Welding current has to pass from a transformer's terminal to the fixed arm of a spot welding gun: 10 kA for a tenth of the time. Terminal and arm face downward in one plane. The terminal is 48 mm wide and has two M8 threads, 12 mm either side of the centre line; their midpoint is the datum, and the terminal ends 16 mm ahead of it. The arm, 54 mm wide, starts at 97 mm and has M8 threads on the centre line at 114 and 137 mm. Between them, from 76 to 96 mm, an earthed plate comes within 2 mm of that plane and must not be touched. Nor must the transformer's earthed case, which crosses the plane 23 mm behind the datum. Both ends are water-cooled, and the air is damp. Annual quantity: 400.

With both contact faces in one plane, a straight flat bar joins them and passes 2 mm under the earthed plate. Nothing may rise above its top face, so there are no bends.

I use copper, 48 × 10 mm. The heating mean of the current is 10 kA × √0.1 = 3.2 kA. Over the free 81 mm the resistance is 1.75 × 10⁻⁸ × 0.081 / 0.00048 = 3 µΩ, which makes about 30 W. The cooled ends can carry that away.

The bar is 164 mm long. It covers about 50 mm of the arm and 32 mm of the terminal over its full width, so the joints have large contact faces. Its rear end lies 16 mm behind the datum, 7 mm short of the transformer's case. Four 9 mm holes take the M8 screws.

Its outline is cut from plate, the holes are drilled, and the whole is tinned, which keeps the contact faces from tarnishing in damp air.

The part in CadQuery (millimetres):

```python
"""Conductor bar. X runs from the terminal toward the arm, and the datum between the terminal's threads lies at x = 608, y = 0. The contact face is the top one, at z = 10."""

import cadquery as cq

CLEARANCE = 9  # M8
CONDUCTOR = 10
BAR_ARM_BOLTS = [(722, 0), (745, 0)]
BAR_TERMINAL_BOLTS = [(608, -12), (608, 12)]

result = (
    cq.Workplane("XY")
    .center((592 + 756) / 2, 0)
    .rect(756 - 592, 48)
    .extrude(CONDUCTOR)
    .edges("|Z")
    .fillet(4)
    .copyWorkplane(cq.Workplane("XY", origin=(0, 0, CONDUCTOR)))
    .pushPoints(BAR_ARM_BOLTS + BAR_TERMINAL_BOLTS)
    .hole(CLEARANCE)
)
```
